- Holds a limit switch under a machine's beam, where the passing carriage covers it at the end of travel.
- Datum: the beam's underside, and the back face of the carriage plate.
- Beam: two M5 threads in its underside, 60 mm apart, 80 mm behind the datum face. The beam itself begins 35.5 mm behind it.
- Switch: 40 mm deep from its back to its sensing face, 170 g, senses metal at up to 15 mm. It is held by two M4 screws 56 mm apart, level, 58 mm below the beam.
- The carriage must never touch the switch. The edges of its covers stand 2 mm behind its plate.
- Dust and sparks; quick starts and stops.
- 80 a year.

The sensing gap decides where the upright face goes. Set 45 mm behind the carriage plate, it leaves 45 − 40 = 5 mm in front of the switch. That is a third of its range, and it still leaves 3 mm to the edges of the covers.

A simple angle does the rest: a 50 mm foot under the beam and a 110 mm leg, 100 wide. It is laser-cut from 3 mm galvanised sheet and folded once, so it needs no paint. For a switch of 170 g, 3 mm is ample and keeps it from shaking.

The foot has two 5.5 mm holes for the M5 screws, and the leg two 4.5 mm holes, 56 apart. The foot points back under the beam, so the screws are reached from below with the carriage in place.

The part in build123d (millimetres):

```python
"""Switch hanger.

x = 0 is its middle, y = 0 the upright's front face, 45 behind the carriage plate, and z = 0 the beam's underside; y points back, z up.
CROSS_SWITCH_Y and HANGER_SCREW_Y count from 30 behind the plate, and CROSS_SWITCH_Z from the middle of the beam's height.
"""

from functools import cache
from build123d import *

def both(size, middle=0):
    return [middle - size, middle + size]


def grid(xs, ys, zs):
    return [(x, y, z) for x in xs for y in ys for z in zs]


UP = (0, 0, 1)
DOWN = (0, 0, -1)
RIGHT = (1, 0, 0)
BACK = (0, 1, 0)
LOW = (Align.CENTER, Align.CENTER, Align.MIN)
CLEAR = {3: 3.4, 4: 4.5, 5: 5.5, 6: 6.6, 8: 9, 10: 11, 12: 13.5}
BEAM_H = 200
SWITCH_SCREWS = both(28, 20)
CROSS_SWITCH_Y, CROSS_SWITCH_Z = 15, -158
HANGER_T, HANGER_W, HANGER_H, HANGER_FOOT, HANGER_SCREWS, HANGER_SCREW_Y = 3, 100, 110, 50, both(30), 50


def at(x=0, y=0, z=0, way=UP):
    """A place whose z axis points along way; where that is level, its y axis points up."""
    side = RIGHT if way in (UP, DOWN) else Vector(UP).cross(Vector(way))
    return Plane((x, y, z), side, way).location


def each(spots, way=UP, on=Location()):
    return [on * at(*spot, way) for spot in spots]


def boss(spots, way, d, length, mode=Mode.ADD):
    with Locations(*each(spots, way)):
        Cylinder(d / 2, length, align=LOW, mode=mode)


def drill(spots, way, d, depth):
    boss(spots, way, d, depth, Mode.SUBTRACT)


def folded(points, thickness, plane, radius=None):
    """The section of a folded sheet: points follow one face, and the metal lies to their left."""
    radius = radius or thickness
    face = [Vector(*point) for point in points]
    ways = [(b - a).normalized() for a, b in zip(face, face[1:])]
    lefts = [Vector(-way.Y, way.X) for way in ways]
    pairs = zip([lefts[0], *lefts], [*lefts, lefts[-1]])
    other = [point + (a + b) * (thickness / (1 + a.dot(b))) for point, (a, b) in zip(face, pairs)]
    with BuildSketch(plane) as section:
        Polygon(*[(point.X, point.Y) for point in face + other[::-1]], align=None)
        for k in range(1, len(face) - 1):
            outside, inside = (face[k], other[k]) if ways[k - 1].cross(ways[k]).Z > 0 else (other[k], face[k])
            fillet(section.vertices().sort_by_distance(outside)[0], radius + thickness)
            fillet(section.vertices().sort_by_distance(inside)[0], radius)
    return section.sketch


HANGER_SWITCH_Z = CROSS_SWITCH_Z + BEAM_H / 2
HANGER_SWITCH_HOLES = both((SWITCH_SCREWS[1] - SWITCH_SCREWS[0]) / 2)


@cache
def make_switch_hanger():
    with BuildPart() as piece:
        section = [(HANGER_FOOT, 0), (0, 0), (0, -HANGER_H)]
        extrude(folded(section, HANGER_T, Plane.YZ), HANGER_W / 2, both=True)
        drill(grid(HANGER_SCREWS, [HANGER_SCREW_Y - CROSS_SWITCH_Y], [0]), DOWN, CLEAR[5], HANGER_T)
        drill(grid(HANGER_SWITCH_HOLES, [0], [HANGER_SWITCH_Z]), BACK, CLEAR[4], HANGER_T)
    return piece.part


result = make_switch_hanger()
```
